The lift of a driverless car carrier is a separate unit that is lowered into a well in the chassis and rests on ten supports; this is the one at each end wall. The wall is 10 mm steel, and its lower edge is 32 mm above the hall floor, of which 15 mm must stay clear. The lift's 10 mm floor plate lies level with that edge and stops 6 mm short of the wall, except where it is cut back to 14 mm for a weld. Its two screws are M12 × 20, 220 mm apart and 43 mm inside the wall's face. Lift and car weigh about 39 kN; since the supports share this unevenly, allow 10 kN here. 200 a year are needed.

A plate welded under the wall's edge hangs from the wall by its welds and works as a short shelf. It is 10 mm S355, laser-cut to 440 × 82 mm, and leaves 22 mm above the hall floor.

The plate reaches 60 mm into the well, past the screws, and 12 mm beyond the wall's outer face. That leaves room for an 8 mm fillet weld on both sides of the wall, so the shelf's moment doesn't pry open a single seam. As the lift's floor sags, it can bear on the shelf's very edge, 60 mm from the wall. Even if only 100 mm of plate at each screw carried the 10 kN there, bending would be 10,000 × 60/(200 × 10²/6) = 180 MPa, under the 213 allowed.

The M12 threads are tapped through the lift's own holes after welding, so they line up. A 20 mm screw ends flush with the underside.

CAD program (FreeCAD, mm):

```python
"""End ledge.

The origin is the middle of the underside; +y points into the well, and the wall stands on y = -29 to -19.
"""

import FreeCAD as App
import Part
from FreeCAD import Vector


def grid(xs, ys):
    return [(x, y) for x in xs for y in ys]


PLATE = 10  # chassis plate
LEDGE_W = 82
END_LEDGE_L = 440
END_LEDGE_HOLES = grid((-110, 110), (24,))


def holes(d, points, t):
    return [Part.makeCylinder(d / 2, t, Vector(x, y, 0)) for x, y in points]


length = END_LEDGE_L
width = LEDGE_W
t = PLATE
d = 12
points = END_LEDGE_HOLES
r = 3

plate = Part.makeBox(length, width, t, Vector(-length / 2, -width / 2, 0))
corners = [
    e for e in plate.Edges
    if abs(e.Vertexes[0].X - e.Vertexes[-1].X) < 1e-6
    and abs(e.Vertexes[0].Y - e.Vertexes[-1].Y) < 1e-6
]
plate = plate.makeFillet(r, corners)
plate = plate.cut(holes(d, points, t))

result = plate.Solids[0]
Part.show(result)
```
